Design the hub that carries a fluid coupling's impeller on a stock motor's 28 x 60 mm shaft, at 2,900 rpm and 9.9 N m, with 28 N m for moments; 800 are needed a year. From the shaft's 34 mm shoulder, lips of two 45 mm seals run at 18 and 53 mm with oil at atmospheric pressure between them, their housing ends at 63 mm with a 54 mm opening, the impeller's 44 mm bore lies from 79 to 108 mm, with six M5 threads on a 56 mm circle in its face at 79 mm, and the pump rotor's thread ends at 96 mm in a 17 mm nose that reaches back to 86 mm, runs clear in service and carries the hub while the motor is off. The motor's 8 mm key has a 45° ramp that falls from 10 to 5 mm from the shoulder, within reach of a slot in the housing, and beyond the seals are vacuum and hot PFPE oil, so no air may pass through the hub.

The hub has to keep its place along the shaft, run true under two seals and stay airtight. Air pushes it toward the vacuum with 1,590 mm² × 0.1 MPa = 160 N, taken over the 45 mm seal track. An M5 cone-point screw 7 mm from the shoulder therefore bears on the key's ramp and draws the hub's end face back against the shoulder.

The motor's bore is blind: 17 mm of solid steel parts it from the 18 mm bore round the rotor's nose, which has 0.5 mm of room all round. A 36 mm groove gives the keyway its run-out. The tail is slimmed to 43 mm, so the seal lips slide over the screw hole without meeting its edge. Six M5 screws through an 8 mm flange hold the impeller.

I turn it from 42CrMo4 and induction harden the track against wear by the lips. Track and bore are then ground in one chucking, so that they run true to each other.

The part in FreeCAD (millimetres):

```python
"""Drive hub. z runs toward the motor from the impeller's face on the pump's side; the shaft's shoulder lies at z = 108."""

import math

import FreeCAD as App
import Part
from FreeCAD import Vector

M5 = (5, 0.8)
M5_CLEAR = 5.5
HUB_BORE = 28
FIT = 0.02
KEY_W = 8
KEY_H = 7
KEYWAY_DEPTH = 3.3
KEYWAY_R = 0.5
MOTOR_AT = 365
COUPLING_AT = 256
COUPLING_GAP = 2
COUPLING_FLANGE_T = 8
IMPELLER_AT = COUPLING_AT + COUPLING_GAP / 2
IMPELLER_LENGTH = 29
SPIGOT_D = 44
HUB_FLANGE_D = 68
HUB_SCREW_R = 28
STEADY_AT = 270
STEADY_END_AT = 280
STEADY_BORE = 18
DRIVE_JOURNAL = 45
INNER_SEAL_AT = 306
SEAL_LEAD, SEAL_LEAD_LENGTH = 1, 2.5  # DIN 3760
HUB_TAIL_D, HUB_FLOOR_D, HUB_CHIP_ROOM, HUB_FILLET = 43, 27.5, 6, 1
SET_SCREW_AT = 358
MOTOR_SHAFT = 28
MOTOR_SHAFT_LENGTH = 60
Z = Vector(0, 0, 1)


def ring_of(radius, count, z, start=0):
    angles = [math.radians(start + 360 * k / count) for k in range(count)]
    return [Vector(radius * math.cos(a), radius * math.sin(a), z) for a in angles]


HUB_SCREWS = ring_of(HUB_SCREW_R, 6, IMPELLER_LENGTH)
SET_SCREW = Vector(0, 0, SET_SCREW_AT - IMPELLER_AT)  # on the axis


def outline(points):
    """A closed face in the XZ plane; a third number rounds that corner."""
    corners = [Vector(p[0], 0, p[1]) for p in points]
    ends, arcs = [], []
    for i, p in enumerate(points):
        corner = corners[i]
        if len(p) < 3:
            ends.append((corner, corner))
            arcs.append(None)
            continue
        r = p[2]
        u = (corners[i - 1] - corner).normalize()
        v = (corners[(i + 1) % len(corners)] - corner).normalize()
        half = u.getAngle(v) / 2
        first = corner + u * (r / math.tan(half))
        last = corner + v * (r / math.tan(half))
        middle = corner + (u + v).normalize() * (r / math.sin(half) - r)
        ends.append((first, last))
        arcs.append(Part.Arc(first, middle, last).toShape())
    edges = []
    for i, arc in enumerate(arcs):
        if arc:
            edges.append(arc)
        edges.append(Part.LineSegment(ends[i][1], ends[(i + 1) % len(ends)][0]).toShape())
    return Part.Face(Part.Wire(edges))


def turned(points):
    """Revolves an (r, z) section about z."""
    return outline(points).revolve(Vector(0, 0, 0), Z, 360)


def keyway(z0, z1):
    """DIN 6885 keyway in a hub."""
    key = Part.makeBox(KEY_W, KEY_H, z1 - z0,
                       Vector(-KEY_W / 2, HUB_BORE / 2 + KEYWAY_DEPTH - KEY_H, z0))
    return key.makeFillet(KEYWAY_R, [e for e in key.Edges if abs(e.BoundBox.ZLength - (z1 - z0)) < 0.001])


HUB_LENGTH, HUB_MOTOR_BORE = MOTOR_AT - IMPELLER_AT, MOTOR_SHAFT + FIT
HUB_RECESS = HUB_LENGTH - MOTOR_SHAFT_LENGTH - HUB_CHIP_ROOM
HUB_FLOOR = HUB_RECESS - 2
HUB_RECESS_R = MOTOR_SHAFT / 2 + KEYWAY_DEPTH + 0.7
SEAL_TRACK = (INNER_SEAL_AT - IMPELLER_AT, SET_SCREW_AT - IMPELLER_AT - 7)


def drive_hub_section():
    """The motor alone carries the hub: the tail on the shaft's shoulder sets the gap between the fluid coupling's wheels, and the steady, which is the pump rotor's nose, runs clear.
    The motor's bore is blind, so that no air passes along the key; the tail is slimmer, so that the lips pass over the set screw's hole."""
    flange, rim, spigot, journal, tail = IMPELLER_LENGTH + COUPLING_FLANGE_T, HUB_FLANGE_D / 2, (SPIGOT_D - FIT) / 2, DRIVE_JOURNAL / 2, HUB_TAIL_D / 2
    nose, floor, steady, r, run_out = STEADY_AT - IMPELLER_AT, STEADY_END_AT - IMPELLER_AT, STEADY_BORE / 2, HUB_MOTOR_BORE / 2, HUB_RECESS + HUB_CHIP_ROOM / 2
    return [(0, floor), (steady, floor, HUB_FILLET), (steady, nose + 1), (steady + 1, nose),
            (spigot - 0.5, nose), (spigot, nose + 0.5), (spigot, IMPELLER_LENGTH, HUB_FILLET), (rim, IMPELLER_LENGTH), (rim, flange), (journal, flange, HUB_FILLET),
            (journal, SEAL_TRACK[1]), (tail, SEAL_TRACK[1] + 3), (tail, HUB_LENGTH - SEAL_LEAD_LENGTH), (tail - SEAL_LEAD, HUB_LENGTH),
            (r + 1, HUB_LENGTH), (r, HUB_LENGTH - 1), (r, run_out), (HUB_FLOOR_D / 2, run_out), (HUB_FLOOR_D / 2, HUB_FLOOR, HUB_FILLET), (0, HUB_FLOOR)]


far = HUB_RECESS + HUB_CHIP_ROOM
hub = turned(drive_hub_section())
hub = hub.cut(turned([(0, HUB_RECESS), (HUB_RECESS_R, HUB_RECESS, HUB_FILLET), (HUB_RECESS_R, far, HUB_FILLET), (0, far)]))  # the keyway's run-out
hub = hub.cut(keyway(HUB_RECESS, HUB_LENGTH))
hub = hub.cut(Part.makeCylinder(M5[0] / 2, HUB_TAIL_D / 2 + 1, SET_SCREW, Vector(0, 1, 0)))
for place in HUB_SCREWS:
    hub = hub.cut(Part.makeCylinder(M5_CLEAR / 2, COUPLING_FLANGE_T, place, Z))

result = hub.removeSplitter()
Part.show(result)
```
